Design the shelf that carries a survey drone's parachute box and electronics. Stations run rearward from the centre of the front side-plate slots; x is from the centre line.

The side plates are 108 mm apart and 2 mm thick, with level slots 16.2 x 2.2 mm at 0, 75, 165 and 255. On top, a parachute box is glued at station 29. Its foot is 93 mm wide and 87 mm long with 6 mm rounded edges, and it presses down with 19 N at worst.

M3 studs for the autopilot are at x ±38, stations 157 and 219; for the satellite receiver at x ±31.5, stations 234 and 272. A radio hangs below on M3 screws at x ±30, station 253, driven from underneath. Leads drop through at station 123, from x -32 to +24, and the radio's own at x 16, station 227.

Keep between stations -30 and 290, and keep it light. 400 a year.

The loads are small and the deck is long, so weight leads. I rout it from 2 mm phenolic laminate, 108 x 294 mm, with a 16 mm tab in each of the eight slots. Glued in, it also ties the side plates together.

Five round-cornered windows take out over 40 % of the sheet. Two lie under the parachute box. Between them I keep an 8 mm strip, with lands before and behind, because the box's rounded edges leave little flat to glue at its sides. The widest window, 84 x 54 mm, sits where the leads drop, so they need no holes of their own. The radio's lead has a 14 x 8 mm slot.

Board studs pass through 3.4 mm holes. The radio's two holes are 4.2 mm and take clinch nuts of the broaching kind, whose knurls bite into laminate, from above, since nobody can hold a loose nut under the receiver while driving the screw from below.

The model, in CadQuery:

```python
"""Deck. y runs forward: the brief's station s lies at y = -105 - s. z = 0 is halfway through the sheet."""

import math

import cadquery as cq

PLATE = 2
M3_CLEAR = 3.4
ROUTER_D = 2  # the cutter of the laminate plates
FRAME_HALF = 54
DECK_Y = (-384, -90)
DECK_TABS = (-105, -180, -270, -360)
DECK_WINDOWS = [(-22, -135, 36, 64), (22, -135, 36, 64), (0, -213, 84, 54), (0, -292, 60, 62), (0, -360, 42, 30)]  # x, y, width, length
RADIO_WAY, RADIO_SLOT = (16, -332), (14, 8)
TAB = 16
EXPANSION_BOARD, EXPANSION_Y = (84, 70), -293
RTK_BOARD, RTK_Y = (71, 46), -358
RADIO_Y = -358
RADIO_EARS = 60
BOARD_MARGIN = 4  # screw holes from the edges


def grid(width, length, y=0):
    return [(sx * width / 2, y + sy * length / 2) for sx in (1, -1) for sy in (1, -1)]


def board_holes(size, y=0):
    return grid(size[0] - 2 * BOARD_MARGIN, size[1] - 2 * BOARD_MARGIN, y)


def reliefs(tabs, tab=TAB):
    """Where the router's cutter runs into each square inside corner, so that a tab or socket goes home."""
    inset = (ROUTER_D / 2 - 0.05) / math.sqrt(2)
    return [p for y in tabs for p in grid(2 * (FRAME_HALF + inset), tab + 2 * inset, y)]


def cross_plate(span, tabs, tab=TAB):
    """A plate between the side plates, with a tab into each at every station."""
    plate = cq.Workplane("XY").box(2 * FRAME_HALF, span[1] - span[0], PLATE).translate((0, sum(span) / 2, 0))
    strips = cq.Workplane("XY").pushPoints([(0, y) for y in tabs]).box(2 * (FRAME_HALF + PLATE), tab, PLATE)
    return plate.union(strips)


RADIO_HOLES = [(s * RADIO_EARS / 2, RADIO_Y) for s in (1, -1)]
DECK_HOLES = board_holes(EXPANSION_BOARD, EXPANSION_Y) + board_holes(RTK_BOARD, RTK_Y)
CLINCH_HOLE = 4.2

piece = cross_plate(DECK_Y, DECK_TABS)
for x, y, width, length in DECK_WINDOWS:
    window = cq.Workplane("XY").box(width, length, 2 * PLATE).edges("|Z").fillet(8)
    piece = piece.cut(window.translate((x, y, 0)))

result = (
    piece.faces(">Z")
    .workplane(origin=(0, 0, 0))
    .pushPoints([RADIO_WAY])
    .slot2D(*RADIO_SLOT)
    .cutThruAll()
    .pushPoints(DECK_HOLES)
    .hole(M3_CLEAR)
    .pushPoints(RADIO_HOLES)
    .hole(CLINCH_HOLE)
    .pushPoints(reliefs(DECK_TABS))
    .hole(ROUTER_D + 0.1)
)
```
